This piece grips a cabinet rail to hold a control panel shut. It rides on an M4 latch screw, which is the datum; x points into the panel, y up, seen from the front.

The rail lies beyond x = -7, and the panel's edge is at x = -12. Turning the screw clockwise first swings the piece 90 degrees, from hanging down to pointing at the rail, then draws it forward. One fixed round pin, 4.2 mm in diameter at x 6.1, y -6.1, has to stop it in both positions. A cover wall stands at x = 10. A 5.4 mm spring presses on its front face and a clip holds it behind.

Load at the rail: 51 N. Damp air. Yearly need 2,000.

A flat bar with a tapped hole does all of this, so it is laser cut from 3 mm S235, drilled, tapped M4 and zinc plated. No bend is needed.

The single stop pin sets the width. Its near side lies 4.0 mm from the screw axis in both x and y, so a bar 8 mm wide touches it with the arm's side when open and with the tail's side when shut.

The arm reaches 11.5 mm, which laps the rail by 4.5 mm and stays 0.5 mm inside the panel's edge. The tail is 8 mm long: it must still be straight where it meets the pin at 6.1 mm, before its 1.5 mm corner radius begins, and it must turn clear of the wall at 10 mm.

Beside the hole 4 mm of width remains. With the load at the tip, 51 x 11.5 / (4 x 3² / 6) = 98 MPa. At 2 mm thick it would be 220 MPa, close to yield, with under three threads engaged.

The model, in CadQuery:

```python
"""Pawl."""

import cadquery as cq

THUMB_M = 4
PAWL_W = 8
PAWL_T = 3
PAWL_REACH = 11.5
PAWL_TAIL = 8
PAWL_R = 1.5

pawl = (
    cq.Workplane("XY", origin=(0, -PAWL_REACH, 0))
    .box(PAWL_W, PAWL_REACH + PAWL_TAIL, PAWL_T, centered=(True, False, False))
    .edges("|Z")
    .fillet(PAWL_R)
    .faces(">Z")
    .workplane(origin=(0, 0, 0))
    .hole(THUMB_M)
)

result = pawl
```
